A cast cable duct on a robot's shoulder has a slot in its sloping roof, through which the harness is laid and tied, and this lid shuts it against dust and splashes. Taking the midpoint between two M4 threads 224 mm apart as zero, the slot runs from −100 to 100 mm along the line between them and from −18 to 9 mm across it, a third M4 thread is at (0, 17), and the flat face round them measures about 265 × 50 mm, from −25 to 25 mm across. Nothing loads the lid but a careless hand; it comes off only when the harness is serviced, and 100 are made a year.

The seat is flat, so a flat sheet will do: 5052-H32 aluminium, which doesn't rust where a mop reaches it, laser-cut and powder coated. No bend or tool is needed.

At 244 × 48 mm the lid nearly fills the face. It overlaps the slot by 22 mm at the ends, 15 mm along the side with the third screw and 6 mm along the other, which leaves a land all round for a bead of liquid gasket.

The end screws are 224 mm apart, too far for a thin strip to press on the gasket in the middle, and the third screw closes that gap. The sheet is 3 mm thick, stiff enough between screws to stay flat on the bead and under a hand. Holes of 4.5 mm take up the threads' tolerance. The corners are rounded to 6 mm, so they don't catch sleeves or cloths.

CAD program (CadQuery, mm):

```python
"""Duct lid."""

import cadquery as cq

HATCH_T = 3
DUCT_LID_SCREWS = [(-112, 0), (0, 17), (112, 0)]

result = (
    cq.Workplane("XY")
    .rect(244, 48)
    .extrude(HATCH_T)
    .edges("|Z")
    .fillet(6)
    .faces(">Z")
    .workplane(origin=(0, 0, HATCH_T))
    .pushPoints(DUCT_LID_SCREWS)
    .hole(4.5)
)
```
